Design the gear on the shaft of a small coreless motor that gives 14 mN m at stall and 30,900 rpm free. The shaft is 1.5 mm, ground to h6, and ends 5 mm above the motor's face, on which a 6 mm pilot stands 0.8 mm high. The gear drives a hard-anodised aluminium wheel (48 teeth, module 0.3, 20 degrees, profile shift -0.4, teeth thinned by 0.1 mm for the backlash of the mesh, 8.7 mm away) whose 1 mm face lies from 3.6 to 4.6 mm above the motor's face, and it turns inside a 4.5 mm bore that closes at 5.4 mm. It runs in grease, the shaft can be supported from behind during fitting, and the yearly need is 8,000.

8.7 mm centres with a 48-tooth wheel of module 0.3 leave 10 teeth. Their shift of +0.4 balances the wheel's -0.4, so the centres stay as given, and it removes nearly all the undercut that ten teeth would have at 20 degrees.

The tooth force is only 0.014 / 0.0015 = 9 N. Brass carries that, and it turns and hobs easily at this size.

There is no room for a screw or key, so the gear is a press fit. The bore is reamed to 1.48 mm, 0.02 under the shaft, and 0.5 mm of metal remains to the tooth roots. Only 1 mm of face is in mesh, but the gear is 3.8 mm long, from just above the pilot to the shaft's end, for grip.

The tips measure 3.84 mm and run 0.33 mm clear of the bore. A 0.15 mm chamfer at one end starts it on the shaft.

The model, in build123d:

```python
"""Motor pinion, from its end toward the motor: z = 0 lies 1.2 above the motor's face, and +Z points to the shaft's end."""

import math
from collections import namedtuple
from build123d import *

SMALL_LEAD_IN = 0.15
Teeth = namedtuple("Teeth", "module count shift backlash angle", defaults=(0, 20))
SHIFT = 0.4
MOTOR_PINION = Teeth(0.3, 10, SHIFT)


def tip_d(teeth):
    return teeth.module * (teeth.count + 2 + 2 * teeth.shift)


MOTOR_PINION_LENGTH = 3.8
MOTOR_SHAFT = 1.5
MOTOR_PINION_PRESS = 0.02  # reamed H7, on a shaft ground to h6
MOTOR_PINION_BORE = MOTOR_SHAFT - MOTOR_PINION_PRESS


def polar(radius, angle):
    return radius * math.cos(angle), radius * math.sin(angle)


def toothed(teeth, outer_d=None, inner_d=None):
    """Involute teeth, one of them on +X, between two diameters (tip and root, if not given)."""
    angle, pitch_r = math.radians(teeth.angle), teeth.module * teeth.count / 2
    base_r = pitch_r * math.cos(angle)
    outer_r = (outer_d or tip_d(teeth)) / 2
    inner_r = inner_d / 2 if inner_d else pitch_r - teeth.module * (1.25 - teeth.shift)
    thickness = teeth.module * (math.pi / 2 + 2 * teeth.shift * math.tan(angle)) - teeth.backlash

    def half(r):
        slope = math.acos(min(base_r / r, 1))
        return thickness / (2 * pitch_r) + math.tan(angle) - angle - math.tan(slope) + slope

    start_r = max(inner_r, base_r)
    radii = [start_r + (outer_r - start_r) * k / 4 for k in range(5)]
    step = 2 * math.pi / teeth.count
    with BuildSketch() as outline:
        with BuildLine():
            for k in range(teeth.count):
                for side in (-1, 1):
                    Spline([polar(r, k * step + side * half(r)) for r in radii])
                    if start_r > inner_r:
                        Line(*[polar(r, k * step + side * half(r)) for r in (inner_r, start_r)])
                ThreePointArc([polar(outer_r, k * step + side * half(outer_r)) for side in (-1, 0, 1)])
                ThreePointArc([polar(inner_r, k * step + a) for a in (half(inner_r), step / 2, step - half(inner_r))])
        make_face()
    return outline.sketch


def rims(part, z, diameter):
    """The circular edges of that diameter at that height."""
    return [e for e in part.edges().filter_by(GeomType.CIRCLE) if abs(e.center().Z - z) < 1e-3 and abs(2 * e.radius - diameter) < 1e-3]


with BuildPart() as gear:
    extrude(toothed(MOTOR_PINION), MOTOR_PINION_LENGTH)
    Hole(MOTOR_PINION_BORE / 2)
    chamfer(rims(gear, 0, MOTOR_PINION_BORE), SMALL_LEAD_IN)

result = gear.part
```
